Two lithium packs, each 68 mm wide, 156 long, 56 high and 1.22 kg, lie side by side under a drone, and they need a tray that shields their flanks from knocks and keeps them in place. From the centre of the shelf it stands on, x across and y rearward, the packs' centres are at x ±37 on a 3 mm foam mat; the shelf has 3.4 mm holes at x ±75, y −24 and 58, and at x 0, y −38 and −14 for a tether eye that pulls with 30 N, and 4 × 24 mm slots at x ±72, y −54 and 22 for 20 mm straps. A 5 mm data lead is to be tied to the tray at the front of its +x side, 31 mm up. There is room for 190 mm of width and 90 of height, and 30 trays are needed a year.

A floor with two upright sides does the job, and the packs load from the open ends. That shape folds from one laser-cut blank of 1.5 mm 5052-H32, an alloy that bends at a 1.5 mm inside radius, and it needs no tooling of its own. It weighs about 160 g.

The sides are 61 mm high. Floor, mat and pack add up to 60.5 mm, so the flanks are covered to the top. At 166 mm overall width, 10.5 mm stays free beside each pack for the strap and the screw heads. The floor is 146 mm long, so each pack stands 5 mm out at both ends, where it can be gripped.

Strap slots and screw holes follow the shelf's. A 4.5 mm hole near the front edge takes the lead's tie. Each side also has two 15 × 33 mm openings. The top corners are rounded, and tumbling breaks the edges before painting.

CAD program (CadQuery, mm):

```python
"""Battery tray."""

import cadquery as cq

M3_CLEAR = 3.4
TIE_HOLE = 4.5
SHELF_L = 146
TRAY_W, TRAY_H, TRAY_T, TRAY_R, TRAY_CORNER = 166, 61, 1.5, 1.5, 3
TRAY_SLOT, TRAY_SLOT_R, TRAY_SLOT_Y, TRAY_SLOT_Z = (15, 33), 4, (-30, 42), 24
TRAY_SCREWS = [(sx * 75, y) for sx in (1, -1) for y in (-24, 58)]
STRAP_Y = (-54, 22)
STRAP_W = 20
STRAP_SLOT = 4
BATTERY, BATTERY_X = (68, 156, 56), 37
EYE_Y = -26
EYE_SCREWS = 24
TRAY_TIE = (-67, 31)
SIDES = (1, -1)

STRAP_X = BATTERY_X + BATTERY[0] / 2
EYE_HOLES = [(0, EYE_Y + s * EYE_SCREWS / 2) for s in SIDES]

inside = (
    cq.Workplane("XY", origin=(0, 0, TRAY_T))
    .box(TRAY_W - 2 * TRAY_T, SHELF_L, TRAY_H, centered=(True, True, False))
    .edges("|Y and <Z")
    .fillet(TRAY_R)
)

side_slots = (
    cq.Sketch()
    .push([(y, TRAY_SLOT_Z) for y in TRAY_SLOT_Y])
    .rect(*TRAY_SLOT)
    .reset()
    .vertices()
    .fillet(TRAY_SLOT_R)
)

strap_slots = (
    cq.Workplane("XY")
    .pushPoints([(s * (STRAP_X + 1), y) for s in SIDES for y in STRAP_Y])
    .slot2D(STRAP_W + STRAP_SLOT, STRAP_SLOT, 90)
    .extrude(TRAY_T)
)

screw_holes = (
    cq.Workplane("XY")
    .pushPoints(TRAY_SCREWS + EYE_HOLES)
    .circle(M3_CLEAR / 2)
    .extrude(TRAY_T)
)

tie_hole = (
    cq.Workplane("YZ", origin=(TRAY_W / 2, 0, 0))
    .center(*TRAY_TIE)
    .circle(TIE_HOLE / 2)
    .extrude(-TRAY_T)
)

tray = (
    cq.Workplane("XY")
    .box(TRAY_W, SHELF_L, TRAY_H, centered=(True, True, False))
    .edges("|Y and <Z")
    .fillet(TRAY_R + TRAY_T)
    .cut(inside)
    .edges("|X and >Z")
    .fillet(TRAY_CORNER)
    .cut(cq.Workplane("YZ").placeSketch(side_slots).extrude(TRAY_W, both=True))
    .cut(strap_slots)
    .cut(screw_holes)
    .cut(tie_hole)
)

result = tray
```
